A floor sweeper shows its turns by an amber LED bar behind a window in its front left cover, and this part closes the window from inside, about 10 to 14 mm in front of the LEDs. The cover's inner face runs outward from the window's inner end for about 207 mm as an arc of 907 mm radius, turns 60° round a corner of 12.5 mm radius, and goes on straight for about 99 mm to the window's rear end. Taking the window's lower edge at the inner end as zero, it spans 0 to 47 mm there, about 33 to 50 mm at the corner and 39 to 56 mm at the rear end; the cover is ABS and gets knocked, and 100 are needed a year.

One strip has to follow an arc, a corner and a flat. At 100 a year I cut it flat from 2 mm acrylic on the laser and bend it hot over a form, which needs no mould. An opal grade spreads the light, so the separate LEDs do not show as dots, even at the bar's outer end where they are only 10 mm away, if they stand no more than about 10 mm apart.

The outer face keeps 0.1 mm from the cover for the adhesive. At the corner the strip bends to about 10 mm inside, five times its thickness, which warm acrylic takes without crazing.

The lens tapers with the window, from 59 mm high at the inner end to 29 mm at the corner and the tail. It laps the opening by about 4 to 8 mm all round for bonding, and that bond alone holds it against a knock from outside.

The model, in FreeCAD:

```python
"""Indicator lens left. X runs to the machine's left from its middle, y back from its nose and z up from the floor; the brief's zero, the window's lower edge at its inner end, is at x 139, y 50, z 321."""

import math
import FreeCAD as App
import Part
from FreeCAD import Vector

WALL = 3.5
SHELL_EDGE_R = 16
BAND = [(100, 38), (232, 73), (343, 120), (359, 350)]  # the indicator band's front and side
LENS_WINDOW = [(139, 321), (139, 368), (372, 372), (372, 357)]  # x, z
LENS_END = 228


def polar(radius, degrees, centre=Vector(0, 0, 0)):
    return centre + Vector(radius * math.cos(math.radians(degrees)), radius * math.sin(math.radians(degrees)), 0)


def half_space(point, normal):
    """All that lies on the side to which the normal points."""
    box = Part.makeBox(3000, 3000, 1500, Vector(-1500, -1500, 0))
    box.Placement = App.Placement(point, App.Rotation(Vector(0, 0, 1), normal))
    return box


LENS_T, LENS_LAP = 2, 6
LENS_HEIGHTS = [(315, 374), (348, 377), (352, 381)]  # lower and upper edge at its inner end, its corner and its tail


def lens_line(depth):
    """A face of the lens in plan, so far behind the fascia: the band's front, a short flat, its corner and its side."""
    band = [Vector(x, y, 0) for x, y in BAND]
    front = Part.Circle(*band[:3])
    centre, radius = front.Center, front.Radius - WALL - 0.1
    along = (band[3] - band[2]).normalize()
    outward = Vector(along.y, -along.x, 0)

    # centre of the band's rounded corner, SHELL_EDGE_R inside both its front and its side
    spot = band[2] - outward * SHELL_EDGE_R - centre
    reach = spot.dot(along)
    corner = centre + spot - along * (reach + math.sqrt(reach ** 2 - spot.dot(spot) + (front.Radius - SHELL_EDGE_R) ** 2))
    corner_r = SHELL_EDGE_R - WALL - 0.1 - depth

    angle = lambda x: -math.degrees(math.acos((x - centre.x) / radius))
    start, end = angle(LENS_WINDOW[0][0] - LENS_LAP), angle(BAND[2][0] - SHELL_EDGE_R)
    flat, way = polar(radius - depth, end, centre), polar(1, end + 90)
    last = corner + outward * corner_r + along * (LENS_END + LENS_LAP - corner.y)
    knee = flat + way * ((last - flat).cross(along).z / way.cross(along).z)
    return [polar(radius - depth, start, centre), polar(radius - depth, (start + end) / 2, centre), flat, knee, last], corner_r


def lens_edges(line, corner_r):
    """Edges along a face of the lens, rounded at its corner."""
    start, middle, flat, knee, last = line
    back, on = (flat - knee).normalize(), (last - knee).normalize()
    half = math.acos(back.dot(on)) / 2
    first = knee + back * (corner_r / math.tan(half))
    bend = knee + (back + on).normalize() * (corner_r / math.sin(half) - corner_r)
    second = knee + on * (corner_r / math.tan(half))
    return [
        Part.Arc(start, middle, flat).toShape(),
        Part.LineSegment(flat, first).toShape(),
        Part.Arc(first, bend, second).toShape(),
        Part.LineSegment(second, last).toShape(),
    ]


def make_indicator_lens_left():
    line, line_r = lens_line(0)
    inner, inner_r = lens_line(LENS_T)
    edges = lens_edges(line, line_r)
    edges.append(Part.LineSegment(line[4], inner[4]).toShape())
    edges += lens_edges(inner, inner_r)[::-1]
    edges.append(Part.LineSegment(inner[0], line[0]).toShape())
    face = Part.Face(Part.Wire(edges))
    face.translate(Vector(0, 0, 300))
    part = face.extrude(Vector(0, 0, 100))
    for k, way in ((0, -1), (1, 1)):
        a, b, c = (Vector(mark.x, mark.y, heights[k]) for mark, heights in zip((line[0], line[3], line[4]), LENS_HEIGHTS))
        normal = (b - a).cross(c - a).normalize()
        part = part.cut(half_space(a, normal * math.copysign(1, normal.z * way)))
    return part


result = make_indicator_lens_left()
Part.show(result)
```
